- Job: the seat on which a 273 kg robot arm is bolted to its welded stand.
- Below: a square steel column, 456 mm outside, 6 mm wall, welded to this part.
- Above: the robot's 470 mm square foot. Its hollow leaves the middle 300 mm square untouched.
- Datum: centre of the mounting face. Four M16 screws, class 12.9, at (±200, ±200), each tightened to about 120 kN. They reach 19 mm below the face.
- Two pins locate the foot: a 12 mm shank at (150, 185) and an 8 mm shank at (-150, -185), both pressed in here.
- Tilting moment: up to 8,800 N m in an emergency stop.
- Foundry air, painted stand. 400 a year.

The foot needs a flat face, and the screws need strong threads in 19 mm. A 20 mm plate, 480 mm square, is laser-cut and welded to the column; the 12 mm ledge all round takes the weld. Only then is it milled, tapped and reamed, because welding would distort a finished face.

Milling takes 1 mm off outside a 300 mm square land. The land stays proud inside the foot's hollow, which saves cutting it.

Thread shear area is about π x 16 x 19 x 0.88 = 840 mm², so 120 kN gives 143 MPa. At this thickness S235 yields in shear near 130 MPa, S355 near 200, hence S355. In the emergency stop, two screws share 8,800 / 0.435 = 20 kN, far below their preload. The 260 mm window takes out 8.3 kg.

The model, in CadQuery:

```python
"""Pedestal top."""

import cadquery as cq

LEAD = 0.5  # lead-in chamfers
TOP_PLATE, TOP_PLATE_T, TOP_PLATE_HOLE = 480, 19, 260
SKIM, TOP_LAND = 1, 300  # milled off the top once it is welded; the square under the base's hollow that is left
PLATE_R = 20
BOLT_SQUARE = 400
BASE_PINS = [(150, 185), (-150, -185)]
BASE_PIN = (12, 45)
PIN_SHANK = 8

# Reamed undersize: a dowel is pressed in.
ROUND_PIN_HOLE = BASE_PIN[0] - 0.03
DIAMOND_PIN_HOLE = PIN_SHANK - 0.03

land = cq.Workplane("XY").rect(TOP_LAND, TOP_LAND).extrude(SKIM)
opening = (
    cq.Workplane("XY", origin=(0, 0, -TOP_PLATE_T))
    .circle(TOP_PLATE_HOLE / 2)
    .extrude(TOP_PLATE_T + SKIM)
)

table = (
    cq.Workplane("XY")
    .rect(TOP_PLATE, TOP_PLATE)
    .extrude(-TOP_PLATE_T)
    .edges("|Z")
    .fillet(PLATE_R)
    .union(land)
    .cut(opening)
)

# threads for the base
table = table.rarray(BOLT_SQUARE, BOLT_SQUARE, 2, 2).hole(16)

# hole for the round pin
table = table.pushPoints(BASE_PINS[:1]).cskHole(ROUND_PIN_HOLE, ROUND_PIN_HOLE + 2 * LEAD, 90)

# hole for the diamond pin
table = table.pushPoints(BASE_PINS[1:]).cskHole(DIAMOND_PIN_HOLE, DIAMOND_PIN_HOLE + 2 * LEAD, 90)

result = table
```
